- An idle wheel that carries the rear corner of a pool robot; two per robot, 40,000 a year.
- Datum: axis and middle plane of the tyre; outward is positive, in mm.
- Tyre: 45 wide, inside radius 77.35 unstretched, with a 3.5 high rib between +13.5 and +17.5. Outboard of +18 the inside radius is 75.35.
- Bearing: a fixed split bush from −37 to +6. Its bore is 12.15 in radius at +6.3 and narrows inboard by 0.6° a side. A rib in it, from −35.7 to −31.3, reaches in to radius 10.55 and must hold the wheel endways.
- The bush's outer flange, radius 19.25, faces outward at +6. A fixed tube of the same radius lies inboard of it.
- The body's side wall stands at about −25.
- Load: 65 N on land, with the robot full of water and resting on its rear wheels.
- Gritty pool water to 35 °C; no grease.

Hub, axle and rim can be one moulding, because the bush lies under the tyre: the 65 N acts within its length and does not overhang. It acts 6 mm from the bush's outer end, so only the outer 18 mm or so bears: over 24 × 18 mm that is 0.15 MPa on average and 0.3 MPa at the end, still little for a plastic bearing. Glass-filled PP is stiff, takes up hardly any water and suits a mould at this volume.

- The axle is 24 mm across and hollow, with the bush's taper. A groove from −36 to −31 takes the bush's rib and holds the wheel endways.
- A thrust ring at +6.3 runs on the bush's flange with 0.3 mm of play.
- The rim is 78.35 mm in radius, which stretches the tyre by 1.3%. Its groove takes the tyre's rib.
- The 3 mm web lies outboard at +9.5, which leaves room behind it for the fixed tube. Six ribs tie it to the 2.6 mm rim.
- Three broad spokes are embossed in the face and hollowed from behind, so that no thick lumps sink.

The part in CadQuery (millimetres):

```python
"""Rear wheel."""

import math
import cadquery as cq

DRAFT = 0.6
REAR_R = 84
TYRE_T = 6.5
RIM_OVER = 0.85
SPOKES = 3
RIM_IN, RIM_OUT, WEB_AT = -19.5, 21, 9.5
AXLE_D, AXLE_TIP, AXLE_GROOVE, THRUST_AT = 24, -40, (-36, -31), 6.3


def slope(length, angle=DRAFT):
    return abs(length) * math.tan(math.radians(angle))


def turned(profile):
    """An outline of (radius, height) revolved about the z axis."""
    return cq.Workplane("XZ").polyline(profile).close().revolve(360, (0, 0, 0), (0, 1, 0))


def post(d, start, end):
    """A round boss or core pin, d across at start and narrowing toward end."""
    return turned([(0, start), (d / 2, start), (d / 2 - slope(end - start), end), (0, end)])


def spun(x, y, angle):
    """The point (x, y) turned about the origin."""
    c, s = math.cos(math.radians(angle)), math.sin(math.radians(angle))
    return (x * c - y * s, x * s + y * c)


def star(radius, level, grow):
    """The outline of the spokes at one height, with rounded valleys between them."""
    half, reach, hollow = radius * 0.19 + grow, radius + 10 + grow, 14 - grow
    step = 360 / SPOKES
    foot = (half + hollow) / math.tan(math.pi / SPOKES)
    valley = (half + hollow) / math.sin(math.pi / SPOKES) - hollow
    path = cq.Workplane("XY", origin=(0, 0, level)).moveTo(reach, -half)
    for k in range(SPOKES):
        turn = step * k
        path = (
            path.lineTo(*spun(reach, half, turn))
            .lineTo(*spun(foot, half, turn))
            .threePointArc(spun(valley, 0, turn + step / 2), spun(foot, -half, turn + step))
            .lineTo(*spun(reach, -half, turn + step))
        )
    return path.close().val()


def spokes(radius, grow=0.0):
    """Three broad spokes, embossed in the wheel's face and highest at the hub."""
    face, edge = WEB_AT + 3, radius - TYRE_T - 8 + grow
    start, end, spread = face - 5, RIM_OUT + 2, 3.5 + 1.2 * grow
    arms = cq.Solid.makeLoft(
        [star(radius, start, spread), star(radius, end, spread - slope(end - start, 35))], True
    )
    shoulder, top = face + 2.8 + grow, RIM_OUT + grow
    fall = math.atan2(top - shoulder, edge - 15)
    leg = 20 * math.tan(fall / 2)
    crown = (
        cq.Workplane("XZ")
        .moveTo(0, face - 6)
        .lineTo(edge, face - 6)
        .lineTo(edge, shoulder)
        .lineTo(15 + leg * math.cos(fall), top - leg * math.sin(fall))
        .tangentArcPoint((15 - leg, top), relative=False)
        .lineTo(0, top)
        .close()
        .revolve(360, (0, 0, 0), (0, 1, 0))
    )
    return cq.Workplane(obj=arms).intersect(crown)


def rim_profile(radius, grow=0.0):
    """The rim's outside, with the groove for the tyre's lip."""
    seat = radius - TYRE_T + grow
    return [(seat, 12), (seat - 3.5, 13.5), (seat - 3.5, 17.5), (seat - 2, 18), (seat - 2, RIM_OUT - 0.6)]


radius = REAR_R

seat, rim, face, axle = radius - TYRE_T, radius - TYRE_T + RIM_OVER, WEB_AT + 3, AXLE_D / 2
wheel = turned([
    (0, RIM_IN), (rim, RIM_IN), *rim_profile(radius, RIM_OVER),
    (rim - 2.6, RIM_OUT), (rim - 5, RIM_OUT), (rim - 5.8, RIM_OUT - 0.6), (rim - 7.6, face), (0, face),
]).union(spokes(radius))

rib_depth = WEB_AT - (RIM_IN + 4)
narrowing = 2 * slope(rib_depth)
rib = (
    cq.Workplane("XY", origin=(seat - 6.5, 0, WEB_AT))
    .rect(13, 2.2)
    .workplane(offset=-rib_depth)
    .rect(13 - narrowing, 2.2 - narrowing)
    .loft(ruled=True)
)
cavity = post(2 * rim - 5.2, RIM_IN, WEB_AT)
for k in range(2 * SPOKES):
    cavity = cavity.cut(rib.rotate((0, 0, 0), (0, 0, 1), 30 + 180 * k / SPOKES))
wheel = wheel.cut(cavity).cut(spokes(radius, -3))


# Hollow axle with its groove, and the thrust ring
def r(z):
    return axle - slope(THRUST_AT - z)


low, high = AXLE_GROOVE
stem = turned([
    (0, AXLE_TIP), (r(AXLE_TIP) - 1, AXLE_TIP), (r(AXLE_TIP), AXLE_TIP + 1),
    (r(low), low - 0.2), (axle - 1.7, low), (axle - 1.7, high), (r(high), high + 0.2),
    (axle + slope(RIM_OUT - THRUST_AT), RIM_OUT), (0, RIM_OUT),
])
thrust = turned([(axle + 4, THRUST_AT), (axle + 6.2, THRUST_AT), (axle + 6.5, RIM_OUT), (axle + 3.7, RIM_OUT)])
room = spokes(radius, -1.5).union(
    cq.Workplane("XY", origin=(0, 0, AXLE_TIP)).circle(30).extrude(WEB_AT + 1 - AXLE_TIP)
)
wheel = wheel.union(stem.union(thrust).intersect(room))
wheel = wheel.cut(post(AXLE_D - 7.2, AXLE_TIP, RIM_OUT - 4.5))

# A flute down each spoke, and the dimple at the hub
start, end = cq.Vector(radius * 0.42, 0, RIM_OUT + 3.2), cq.Vector(seat - 13, 0, face + 9)
length = (end - start).Length
flute = (
    cq.Workplane(cq.Plane(origin=start, xDir=end - start, normal=(0, -1, 0)))
    .moveTo(-8, 0)
    .lineTo(-8, 0.1)
    .tangentArcPoint((-8 + 6.9, 7), relative=False)
    .lineTo(length + 5 - 6.9, 7)
    .tangentArcPoint((length + 5, 0.1), relative=False)
    .lineTo(length + 5, 0)
    .close()
    .revolve(360, (0, 0, 0), (1, 0, 0))
)
for k in range(SPOKES):
    wheel = wheel.cut(flute.rotate((0, 0, 0), (0, 0, 1), 360 * k / SPOKES))
wheel = wheel.cut(turned([(4, RIM_OUT + 0.5), (6, RIM_OUT - 2), (9, RIM_OUT - 2), (14.5, RIM_OUT + 0.5)]))

result = wheel
```
